Four sliding bins, or shelves in their place, stand on this floor inside a cabinet. The datum is mid-width at the cabinet's front rail, y back, in mm.

- Support from below, all in one plane: a ledge at y = 2 to 7 and a frame's edge at y = 54 to 56. In front, the rail's wall ends at y = 2.
- The frame's opening and the jambs before it are 416 apart.
- ABS side walls, 3 thick, stand behind the frame with inner faces at x = ±208. Each has slots 24.2 x 3.2 at y = 80, 126 and 172.
- An ABS back wall begins at y = 195.5.
- Dividers 5 thick stand at x = 0 and ±105, on tabs 16 long at y = 59.5 and 179.5. They must come out again.
- Bin stops with tabs 30 x 3 are bonded in at x = ±52.5 and ±157.5, y = 8.5.
- Load: 50 N spread over the floor. 175 a year.

Walls and back are ABS, so an ABS floor can be cemented to them. It is cut by laser from 3 mm sheet, which fills the walls' slots, and every joint lies in its flat outline.

Behind the frame it is 416 mm wide and fits between the walls, with three 24 mm tabs on each side. In front it narrows to 415 mm, so that it passes the frame and jambs with 0.5 mm on each side. It starts 0.5 mm behind the rail's wall.

The longest free span is 139.5 mm, from frame to back. Under 50 N spread over it the bending stress is 50 x 139.5 / 8 / 624 = 1.4 MPa, and the sag about 0.9 mm.

The divider slots have 0.2 mm of play, so the dividers slip out. The stops' slots have 0.4 mm, which leaves room for adhesive.

The part in FreeCAD (millimetres):

```python
"""Liner floor."""

import FreeCAD as App
import Part
from FreeCAD import Vector

FIT = 0.5  # gap to frame and jambs on each side, and to the rail's wall in front
RING_Y = 197.5
RAIL_FACE = 2
RAIL_DEPTH = 54
FRAME_T = 2
FRAME_BACK = RAIL_DEPTH + FRAME_T
OPENING_X = 208
LINER_T, LINER_BACK_T = 3, 2
LINER_FRONT, LINER_REAR = RAIL_FACE + FIT, RING_Y - LINER_BACK_T
TAB_L, TAB_PLAY, LINER_TAB_YS = 24, 0.2, (80, 126, 172)
BIN_COUNT = 4
BIN_PITCH = 105
BIN_D = 186
BIN_Y = LINER_REAR - BIN_D
BIN_XS = [(k - (BIN_COUNT - 1) / 2) * BIN_PITCH for k in range(BIN_COUNT)]
STOP_TAB = (30, 3)
STOP_Y = 12
STOP_TAB_AT = -3.5
DIVIDER_T = 5
DIVIDER_TAB = 16
DIVIDER_FLOOR_TABS = (50, 170)
DIVIDER_XS = [x + BIN_PITCH / 2 for x in BIN_XS[:-1]]


def block(x, y, width, length):
    """Box of the floor's thickness, centred on x and y."""
    return Part.makeBox(width, length, LINER_T, Vector(x - width / 2, y - length / 2, 0))


plates = [
    Part.makeBox(2 * half, LINER_REAR - front, LINER_T, Vector(-half, front, 0))
    for half, front in ((OPENING_X, FRAME_BACK), (OPENING_X - FIT, LINER_FRONT))
]
tabs = [block(0, y, 2 * (OPENING_X + LINER_T), TAB_L) for y in LINER_TAB_YS]
deck = plates[0].multiFuse(plates[1:] + tabs).removeSplitter()

slots = [
    block(x, BIN_Y + d, DIVIDER_T + TAB_PLAY, DIVIDER_TAB + TAB_PLAY)
    for x in DIVIDER_XS
    for d in DIVIDER_FLOOR_TABS
]
slots += [
    block(x, STOP_Y + STOP_TAB_AT, *(size + 2 * TAB_PLAY for size in STOP_TAB))
    for x in BIN_XS
]
deck = deck.cut(slots)

result = deck
Part.show(result)
```
